Satellite antennas stand on two masts beside a drone's rotors. Each needs a seat on its mast, and something round it to take knocks from door frames and hands. 100 are needed a year.

- Datum: the mast's top end, on its axis. The mast is an upright aluminium tube, 12 mm outside and 9 mm inside.
- The antenna is a 66 mm disc, 27 mm high, weighing 55 g. Its flat base has M3 threads 18 mm to each side of the axis, 6 mm deep.
- Its lead comes up inside the mast.
- The antenna needs an open view of the sky, with no metal round it.
- Rotor tips pass 82 mm from the mast's axis, so stay within 60 mm of it.
- At least 30 mm of the mast's top is straight and free.
- Rain, sun and vibration.

The sky view decides the layout: everything protective stays level with the antenna's base or below it. No metal is allowed near it, so the part is printed in PA12, which at 100 a year also avoids tooling for an open frame.

The seat is a 3.5 mm plate on the mast's end. It has holes for the two M3 screws and a 9 mm hole that continues the mast's bore for the lead. A sleeve with a 1.9 mm wall runs 23.5 mm down the mast and gives the adhesive its length. Its bore is 12.2 mm, to leave a glue line.

Two rings 86 mm across, one level with the seat and one at the sleeve's foot, are tied by four short posts and crossed spokes. They stand 10 mm outside the antenna all round, so a flat door frame meets the ring first. At 43 mm radius they also stay 39 mm clear of the rotor tips.

CAD program (build123d, mm):

```python
"""Antenna guard. The antenna's seat on top of the mast, with its guard ring under it. z = 0 is the mast's end."""

from build123d import *

CLEAR = {2.5: 2.9, 3: 3.4, 4: 4.5, 5: 5.5}
MAST_D = 12
MAST_WALL = 1.5
GUARD_D = 86
GUARD_H = 27
GUARD_BAR = 3.5
PUCK_SCREWS = 18
DOWN = (Align.CENTER, Align.CENTER, Align.MAX)

with BuildPart() as guard:
    for z in (0, GUARD_BAR - GUARD_H):
        with BuildSketch(Plane.XY.offset(z)):
            Circle(GUARD_D / 2)
            Circle(GUARD_D / 2 - GUARD_BAR, mode=Mode.SUBTRACT)
            with PolarLocations(0, 2, 45, 180):
                Rectangle(GUARD_D - GUARD_BAR, GUARD_BAR + 1)
            Circle(PUCK_SCREWS + 6 if z == 0 else MAST_D / 2 + 2)
        extrude(amount=GUARD_BAR)
    with PolarLocations(GUARD_D / 2 - GUARD_BAR / 2 - 0.5, 4, 45):
        Box(GUARD_BAR, GUARD_BAR, GUARD_H - GUARD_BAR - 1, align=DOWN)
    Cylinder(MAST_D / 2 + 2, GUARD_H - GUARD_BAR, align=DOWN)
    Cylinder(MAST_D / 2 + 0.1, GUARD_H, align=DOWN, mode=Mode.SUBTRACT)
    Hole(MAST_D / 2 - MAST_WALL)
    with GridLocations(2 * PUCK_SCREWS, 0, 2, 1):
        Hole(CLEAR[3] / 2)

result = guard.part
```
